- Covers a servo motor and a cable bend on top of a robot's turret, near solvent spray.
- Datum: turret axis and the turret's milled rim. The rim runs from X -177 to +66 and is 176 mm wide, with corners of 48 mm radius behind and 30 mm in front.
- Motor: 130 mm square, centred at X -96, rising 115 mm above the rim. Cables bend over at X +22, up to 140 mm high.
- A cast wall stands in front. It leans away from about X +74 at the rim to +98 at 100 mm up.
- Four M4 threads in the rim, at X -90 and +20, Y ±80. A 2 mm foam seal on the rim works at 1.4 mm.
- It must resist thinners, hold no static charge and stand 2 mbar inside.
- The mould opens in a straight line, without slides. 300 a year.

A deep, closed shape repeated every year suits injection moulding. The material is conductive polypropylene: it stands up to thinners, and it leads charge away through the screw collars, which touch the bare rim.

The hood is 150 mm high with 2.5 mm walls. Its ceiling lies 149 mm above the rim, which clears the cables by about 9 mm. The sides draw in 4 mm over the first 132 mm, nearly 2°, so it leaves the mould freely. Above that it rounds off in two steps, and where they meet the wall thins to 1.9 mm.

Outside lugs would stand over the turret's edge. Instead, each screw sits at the foot of a channel in the side, open outward and upward, so the tool still opens straight. Under each screw the floor is 3 mm thick, and an 8 mm collar reaches 1.4 mm down through the foam. The collar sets the squeeze, but only while the plastic holds. The screw's head bears on about 21 mm² of it, which yields near 25 MPa: some 530 N, or 0.4 N m on an M4 screw. So tighten to 0.3 N m, with thread locker.

The model, in CadQuery:

```python
"""Motor hood. X and Y start from the turret's axis; Z = 0 is the hood's lower edge, 1.4 mm above the turret's rim."""

import math
import cadquery as cq

CAP_WALL = 2.5
CAP_FLOOR = 3
GASKET_GAP = 1.4
DRAFT = math.tan(math.radians(1.5))
CLEAR = {3: 3.4, 4: 4.5, 5: 5.5, 6: 6.6, 8: 9, 10: 11, 12: 13.5, 16: 18}
TOWER_BACK = -177
TOWER_HALF = 88
TOWER_CORNER = 48
HOOD_FRONT = 66
HOOD_H = 150


def polar(r, degrees):
    return r * math.cos(math.radians(degrees)), r * math.sin(math.radians(degrees))


def corners(w, h, x=0, y=0):
    return [(x + i * w / 2, y + j * h / 2) for i, j in ((1, -1), (1, 1), (-1, 1), (-1, -1))]


def both_sides(circles):
    """Half an outline, followed by its mirror image."""
    return [*circles, *((u, -v, r) for u, v, r in reversed(circles) if abs(v) > 1e-6)]


def wraps(circles, grow=0, z=0):
    """Where a belt laid anticlockwise round circles (u, v, r) lies on each: three points and the angle."""
    normals = [
        math.degrees(math.atan2(vb - va, ub - ua) - math.acos((ra - rb) / math.hypot(ub - ua, vb - va)))
        for (ua, va, ra), (ub, vb, rb) in zip(circles, circles[1:] + circles[:1])
    ]
    arcs = []
    for k, (u, v, r) in enumerate(circles):
        come, go = normals[k - 1], normals[k]
        wrap = (go - come) % 360
        points = [cq.Vector(u, v, z) + cq.Vector(*polar(r + grow, come + wrap * f), 0) for f in (0, 0.5, 1)]
        arcs.append((points, wrap))
    return arcs


def outline(circles, grow=0, z=0):
    """The closed line of arcs and tangents round those circles."""
    arcs = [points for points, _ in wraps(circles, grow, z)]
    edges = []
    for arc, after in zip(arcs, arcs[1:] + arcs[:1]):
        edges += [cq.Edge.makeThreePointArc(*arc), cq.Edge.makeLine(arc[2], after[0])]
    return cq.Wire.assembleEdges(edges)


def stepped(circles, levels):
    """One outline carried through (height, grow) levels."""
    faces = [cq.Face.makeFromWires(outline(circles, grow, z)) for z, grow in (levels[0], levels[-1])]
    for (z0, grow0), (z1, grow1) in zip(levels, levels[1:]):
        low, high = wraps(circles, grow0, z0), wraps(circles, grow1, z1)
        for k, (u, v, _) in enumerate(circles):
            (start0, _, _), wrap = low[k]
            start1 = high[k][0][0]
            end0, end1 = low[k - 1][0][2], high[k - 1][0][2]
            profile = cq.Wire.makePolygon([cq.Vector(u, v, z0), start0, start1, cq.Vector(u, v, z1)], close=True)
            wedge = cq.Solid.revolve(profile, [], wrap, cq.Vector(u, v, 0), cq.Vector(u, v, 1))
            faces.append(cq.Workplane(obj=wedge).faces("%CONE").val())
            faces.append(cq.Face.makeFromWires(cq.Wire.makePolygon([end0, start0, start1, end1], close=True)))
    return cq.Workplane(obj=cq.Solid.makeSolid(cq.Shell.makeShell(faces)))


def turned(profile):
    """A (radius, height) profile revolved about Z."""
    return cq.Workplane("XZ").polyline(profile).close().revolve(360, (0, 0, 0), (0, 1, 0))


def tower_plan(front):
    back, side = TOWER_BACK + TOWER_CORNER, TOWER_HALF - TOWER_CORNER
    return both_sides([(front - 30, TOWER_HALF - 30, 30), (back + 1.5, side, TOWER_CORNER), (back, 0, TOWER_CORNER)])


HOOD_SCREWS = corners(110, 2 * TOWER_HALF - 16, -35)
HOOD_SCREW = 4
HOOD_LEVELS = [(0, 0), (HOOD_H - 18, -4), (HOOD_H - 5, -10), (HOOD_H, -22)]


def cover_solid(wall):
    """The outside of the hood, or with a wall the room inside it."""
    levels = [
        (z - wall * (1 if z == HOOD_H else 0.4 if z else 0), grow - wall * (0.5 if z == HOOD_H else 1))
        for z, grow in HOOD_LEVELS
    ]
    solid = stepped(tower_plan(HOOD_FRONT), levels)
    for u, v in HOOD_SCREWS:
        # each screw's channel runs out through the nearer long side
        channel = [(u, v, HOOD_SCREW + 0.5), (u, v + math.copysign(20, v), HOOD_SCREW + 2)]
        solid = solid.cut(
            stepped(channel, [(-1 if wall else CAP_FLOOR, wall), (HOOD_H + 1, wall + HOOD_H * DRAFT * 0.7)])
        )
    return solid


r = CLEAR[HOOD_SCREW] / 2
pin = turned([(0, -GASKET_GAP), (r, -GASKET_GAP), (r + 0.1, CAP_FLOOR), (0, CAP_FLOOR)])
collar = turned([(0, -GASKET_GAP), (HOOD_SCREW - 0.1, -GASKET_GAP), (HOOD_SCREW, 0), (0, 0)])

part = cover_solid(0).cut(cover_solid(CAP_WALL))
for u, v in HOOD_SCREWS:
    part = part.union(collar.translate((u, v, 0)))
for u, v in HOOD_SCREWS:
    part = part.cut(pin.translate((u, v, 0)))

result = part
```
